Both aluminium blocks of a plasma chamber are cooled on their two long flanks, and one part, 4,000 a year, must fit all four places. Measured in height from the block's end plate and sideways from mid-length, each flank of 180 × 52 mm has M5 threads, 13 mm deep, at 28.3 mm height and ±23 and ±69 mm; a 9.525 mm copper water tube runs past at 13.3 and 43.3 mm height, its centre 5.1 mm off the flank, and may bend from ±92 mm outward; M4 screws hold cables to the part's outside at 28.3 mm height, at 0 and ±82 mm. The end plate stands out at least 14 mm from the flank and needs cooling too, the next cold plate begins at 55.5 mm height, and each part carries about 1.8 kW if 10 kW spreads evenly along the plasma loop (10 kW × 415 / 569 mm / 4).

Heat has to pass from a flat flank, and from the end plate beside it, into a round tube. A milled plate of 6061-T6 conducts well and takes straight grooves from one ball-nosed cutter.

The plate is 180 × 52 × 14 mm and covers the whole flank. One long edge stands on the end plate, so 14 mm of thickness also gives a 14 mm wide path for that plate's heat.

The two grooves are 9.6 mm wide, which leaves about 0.04 mm round the tube for a bonding layer. They are 9.9 mm deep, so the tube lies 0.3 mm below the face and cannot hold the plate off the block. Behind them 4.1 mm of metal remain.

Four M5 screws sit midway between the grooves. Their heads are sunk 5.5 mm, so a 20 mm screw reaches 11.5 mm into the block. Three M4 threads on the same line take the cables' screws. The holes are symmetrical about mid-length, so the plate fits all four places, whichever end points forward.

CAD program (OpenSCAD, mm):

```openscad
// Block cold plate. Its long edge at -y lies on the end plate and cools that too.

$fn = 96;
eps = 0.01;

M4_D = 4;
M4_PITCH = 0.7;
M4_CORE = 3.3;
M5_CLEAR = 5.5;

T = 2;
PORT_Z = 33.3;
PLATE_T = 18;
BLOCK_L = 180;
BLOCK_H = 52;
BLOCK_Z = T + PLATE_T;
HEAD_BORE = 10;
BLOCK_PLATE_T = 14;
COLD_SINK = 5.5;
TUBE_R = 15;
CHANNEL_D = 9.6;
TUBE_SINK = 5.1;
FLANK_X = [-69, -23, 23, 69];
FLANK_Z = PORT_Z + TUBE_R - BLOCK_Z;
TIE_HOLES = [-82, 0, 82];  // in all four block cold plates, which so stay alike
TIE_TAP = 8.5;

// Holes down from the top face, at y = 0.
module bore(xs, d, depth) {
    for (x = xs)
        translate([x, 0, BLOCK_PLATE_T - depth])
            cylinder(d = d, h = depth + eps);
}

function drilled_depth(pitch, depth) = depth + 3 * pitch;

module tap_m4(xs, depth) {
    bore(xs, M4_CORE, drilled_depth(M4_PITCH, depth));
    bore(xs, M4_D, depth);
}

module tube_grooves() {
    rotate([90, 0, 90])
        linear_extrude(BLOCK_L + 2 * eps, center = true)
            for (y = [-TUBE_R, TUBE_R])
                hull()
                    for (z = [-TUBE_SINK, TUBE_SINK])
                        translate([y, z])
                            circle(d = CHANNEL_D);
}

difference() {
    translate([-BLOCK_L / 2, -FLANK_Z, 0])
        cube([BLOCK_L, BLOCK_H, BLOCK_PLATE_T]);
    tube_grooves();
    bore(FLANK_X, M5_CLEAR, BLOCK_PLATE_T + eps);
    bore(FLANK_X, HEAD_BORE, COLD_SINK);
    tap_m4(TIE_HOLES, TIE_TAP);
}
```
